Design the top of a cooled camera's case. It closes the case, carries the fan and both connectors, and lets the warm air out. Positions are from the middle of the case; y points to the back.

- Case: an aluminium section of 108 x 100 mm with corners at x ±27, y ±50 and x ±54, y ±44, the latter rounded to 1.5 mm. M3 threads at x ±50.5, y ±38.5.
- Fan: 60 x 60 x 15 mm, 35 g, in the middle below the lid, blowing up. Its opening is 57 mm across; M4 screws pass through it at x ±25, y ±25.
- Connectors with M10 threads: power at x 0, y 38; data at x 19, y -38. Leads are plugged in from above.
- 31 W of heat leaves with the air.
- Fingers can't reach the blades.
- The lid comes off for service.
- Rooms at 10 to 40 °C; wiped with a damp cloth.
- 1,000 cameras a year, one lid each.

All that the lid carries is light and bolts straight through, so a flat sheet is enough: 1.5 mm of 5052 aluminium, laser cut in one pass, tumbled and painted silver. It follows the case's outline, so the edges line up.

Four 3.4 mm holes take the M3 screws into the case. Four of 4.5 mm carry the fan, and two of 10.2 mm the connectors. The connector holes lie outside the fan's 60 mm square, so their bodies hang down beside it.

The air leaves through seven slots, 42 x 3 mm, at 6 mm pitch. Their width keeps fingers off the blades, and 3 mm bars remain between them. The row is 39 mm deep, which keeps it over the fan's opening and clear of the fan's screws.

The slots open 7 x 124 = 870 mm², of which the fan's hub shades a part. Whether that carries off 31 W in a 40 °C room is to be tested.

The part in OpenSCAD (millimetres):

```openscad
// Camera lid.

$fn = 96;

SHEET = 1.5;
M3 = 3.4;
M4 = 4.5;
CAMERA_X = 54;
CAMERA_Y = 50;
FACET = [27, 44];
CORNER_R = 1.5;
CORNER_SCREWS = pairs(50.5, [-38.5, 38.5]);
FAN_SCREWS = pairs(25, [-25, 25]);
PLUG_AT = [0, 38];
USB_AT = [19, -38];
eps = 0.01;

// Places on both sides of the middle.
function pairs(x, others) = [for (other = others, side = [-1, 1]) [side * x, other]];

module holes(points, diameter) {
    for (at = points)
        translate(at) circle(d = diameter);
}

module slot_overall(length, width) {
    hull()
        for (side = [-1, 1])
            translate([side * (length - width) / 2, 0]) circle(d = width);
}

// The corners at the sides are rounded, those at x ±27 stay sharp.
module camera_outline() {
    slope = atan2(CAMERA_Y - FACET[1], CAMERA_X - FACET[0]);
    round_x = CAMERA_X - CORNER_R;
    round_y = FACET[1] - CORNER_R * tan((90 - slope) / 2);
    hull() {
        square([2 * FACET[0], 2 * CAMERA_Y], center = true);
        for (at = pairs(round_x, [-round_y, round_y]))
            translate(at) circle(r = CORNER_R);
    }
}

difference() {
    linear_extrude(SHEET) camera_outline();
    translate([0, 0, -eps])
        linear_extrude(SHEET + 2 * eps) {
            holes(CORNER_SCREWS, M3);
            holes(FAN_SCREWS, M4);
            holes([PLUG_AT, USB_AT], 10.2);
            for (i = [-3:3])  // fan outlet
                translate([0, 6 * i]) slot_overall(42, 3);
        }
}
```
